- Horizontal tail of a 1400 mm model glider, with an elevator that moves 17.5° up and 14° down.
- Datum: wing leading edge x = 0, forward positive; centreline y = 0; ground z = 0.
- Sits on the boom at z = 39. A groove there, 6.2 mm wide and down to z = 34.8, is free from x = -586 to the boom's end at -663. The fin stands on the top face, which must lie at z = 43.5.
- Elevator horn: base 14 x 9 mm, underneath at y = 18, its front edge 5.5 mm behind the hinge at x = -667.
- A carbon tube, 3 mm outside and 280 mm long, stiffens it.
- Load about 12 N at 30 m/s, without flutter.
- Width limit 500 mm. Each gram here needs about two in the nose for balance.
- The shop's bead foam, if used, fills no wall under 3 mm, except across a narrow groove's floor.
- 5,000 a year.

A 442 mm span stays inside the width limit. Foam moulded in one piece with its elevator needs no hinge parts.

The plate is 4.4 mm thick in the middle and 3.6 at the tips. Its top is flat, which keeps the hinge line straight and gives the fin its seat. The tube lies in a groove from below at x = -614, well forward against flutter, under 0.8 mm of foam and 0.1 mm of glue. At the tube's ends the foam is still 3.9 mm thick, just 0.9 + 3, so the tube lies flush there.

The hinge is a web 0.6 mm thick, under a 0.3 mm crease in the top. A 36° V opens below it, and slots at y = ±174 free the elevator's ends.

A key 6 mm wide and 59 mm long over all, which the tube's groove parts into 16 and 39 mm, slides into the boom's groove from its open end and sets the tailplane square before the glue grips.

CAD program (CadQuery, mm):

```python
"""Tailplane."""

from math import radians, tan
import cadquery as cq

DRAFT = 1.5  # on the foam mouldings
GLUE = 0.1  # glue line
EDGE = 3.1
WEB, WEB_WIDTH, GROOVE_ANGLE = 0.6, 1.6, 36  # the foam hinges of all four surfaces
SLOT = 2  # at the ends of ailerons and elevator
SEAT_Z, TAIL_T, TAIL_TIP_T = 43.5, 4.4, 3.6  # its top; thickness at root and tip
TAIL_Z = SEAT_Z - TAIL_T
TAILPLANE = [(0, -586, -702), (211, -617, -698)]
TAIL_TIP_Y, ELEVATOR_Y, ELEVATOR_X = 221, 174, -667
NOSE_ROUND = 2.4  # length of the tail surfaces' noses, in half thicknesses; sharper ones don't fill
CREASE = 0.3  # along the top of the elevator's hinge
SPAR_SKIN = 0.9
TAIL_SPAR_X = -614
TAIL_SPAR_L = 280
TAIL_SPAR_D = 3
KEY_Z = 35
KEY_T = 6
KEY_X = (-596, -655)
HORN_L = 14
HORN_W = 9
HORN_SUNK = 0.7
HORN_BEHIND = 5.5
ELEVATOR_HORN_Y = 18


def between(a, b, at):
    """The row at that place, on a straight line through the given ones."""
    return [u + (v - u) * (at - a[0]) / (b[0] - a[0]) for u, v in zip(a, b)]


def tail_half(y):
    """Half the tailplane's thickness; its top is flat, so that the hinge is straight."""
    return between((0, TAIL_T), (TAIL_TIP_Y, TAIL_TIP_T), abs(y))[1] / 2


def plate_section(y):
    """The tailplane's section: an elliptic nose, a flat run to the hinge, and a wedge to the trailing edge."""
    _, nose, edge = between(*TAILPLANE, abs(y))
    half = tail_half(y)
    reach, tip = 0.22 * (nose - ELEVATOR_X), NOSE_ROUND * half
    return (
        cq.Workplane("XZ", origin=(0, y, SEAT_Z - half))
        .moveTo(edge, -EDGE / 2)
        .lineTo(edge, EDGE / 2)
        .lineTo(ELEVATOR_X - 3, half)
        .lineTo(ELEVATOR_X + 6, half)
        .bezier([(nose - 2 * reach, half), (nose - 1.5 * reach, half), (nose - tip, half)], includeCurrent=True)
        .bezier([(nose - 0.4 * tip, half), (nose, 0.6 * half), (nose, 0)], includeCurrent=True)
        .bezier([(nose, -0.6 * half), (nose - 0.4 * tip, -half), (nose - tip, -half)], includeCurrent=True)
        .bezier([(nose - 1.5 * reach, -half), (nose - 2 * reach, -half), (ELEVATOR_X + 6, -half)], includeCurrent=True)
        .lineTo(ELEVATOR_X - 3, -half)
        .close()
        .val()
    )


skin = cq.Workplane(
    obj=cq.Solid.makeLoft([plate_section(y) for y in (-TAIL_TIP_Y - 2, 0, TAIL_TIP_Y + 2)], True)
)

# raked tips
tip_y, tip_x, tip_edge = TAILPLANE[-1]
rake = (
    cq.Workplane("XY", origin=(0, 0, TAIL_Z - 1))
    .polyline([(tip_x + 16, tip_y - 2), (tip_x + 16, 240), (tip_edge - 8, 240), (tip_edge - 8, TAIL_TIP_Y + 1)])
    .close()
    .extrude(TAIL_T + 2, taper=4)
)
skin = skin.cut(rake).cut(rake.mirror("XZ"))

key = (
    cq.Workplane("XY", origin=(sum(KEY_X) / 2, 0, TAIL_Z + 2))
    .rect(KEY_X[0] - KEY_X[1], KEY_T)
    .extrude(KEY_Z - TAIL_Z - 2, taper=DRAFT)
)

crease = (
    cq.Workplane("XY", origin=(ELEVATOR_X, 0, SEAT_Z + 0.5))
    .rect(WEB_WIDTH + 2 * (0.5 + CREASE), 2 * (ELEVATOR_Y + 0.5 + CREASE))
    .extrude(-0.5 - CREASE, taper=45)
)

# the V that leaves a web of foam along the hinge line
flare = 14 * tan(radians(GROOVE_ANGLE / 2))
hinge_groove = (
    cq.Workplane("XZ", origin=(ELEVATOR_X, ELEVATOR_Y, SEAT_Z - CREASE - WEB))
    .polyline([(-WEB_WIDTH / 2, 0), (-WEB_WIDTH / 2 - flare, -14), (WEB_WIDTH / 2 + flare, -14), (WEB_WIDTH / 2, 0)])
    .close()
    .extrude(2 * ELEVATOR_Y)
)

slot_x = (-710, ELEVATOR_X + 3)
slots = (
    cq.Workplane("XY", origin=(sum(slot_x) / 2, 0, TAIL_Z - 1))
    .pushPoints([(0, -ELEVATOR_Y), (0, ELEVATOR_Y)])
    .rect(slot_x[1] - slot_x[0], SLOT + 0.2)
    .extrude(TAIL_T + 2, taper=DRAFT)
)

# the horn's frame lies on the wedge of the elevator, z out of its underside
half = tail_half(ELEVATOR_HORN_Y)
slope = (half - EDGE / 2) / (ELEVATOR_X - 3 - between(*TAILPLANE, ELEVATOR_HORN_Y)[2])
horn = cq.Plane(
    origin=(
        ELEVATOR_X - HORN_BEHIND,
        ELEVATOR_HORN_Y,
        SEAT_Z - 2 * half + slope * (HORN_BEHIND - 3) + HORN_SUNK,
    ),
    xDir=(1, 0, -slope),
    normal=(-slope, 0, -1),
)
horn_pocket = (
    cq.Workplane(horn)
    .workplane(offset=2)
    .center(-HORN_L / 2, 0)
    .rect(HORN_L + 0.4, HORN_W + 0.4)
    .extrude(-2, taper=DRAFT)
)

# a round-bottomed groove, open downward
spar_r = TAIL_SPAR_D / 2 + GLUE
mouth = spar_r + 10 * tan(radians(DRAFT))
spar_groove = (
    cq.Workplane("XZ", origin=(TAIL_SPAR_X, TAIL_SPAR_L / 2 + 1, SEAT_Z - SPAR_SKIN - TAIL_SPAR_D / 2))
    .moveTo(-spar_r, 0)
    .threePointArc((0, spar_r), (spar_r, 0))
    .lineTo(mouth, -10)
    .lineTo(-mouth, -10)
    .close()
    .extrude(TAIL_SPAR_L + 2)
)

result = (
    skin.union(key)
    .cut(crease)
    .cut(hinge_groove)
    .cut(slots)
    .cut(horn_pocket)
    .cut(spar_groove)
)
```
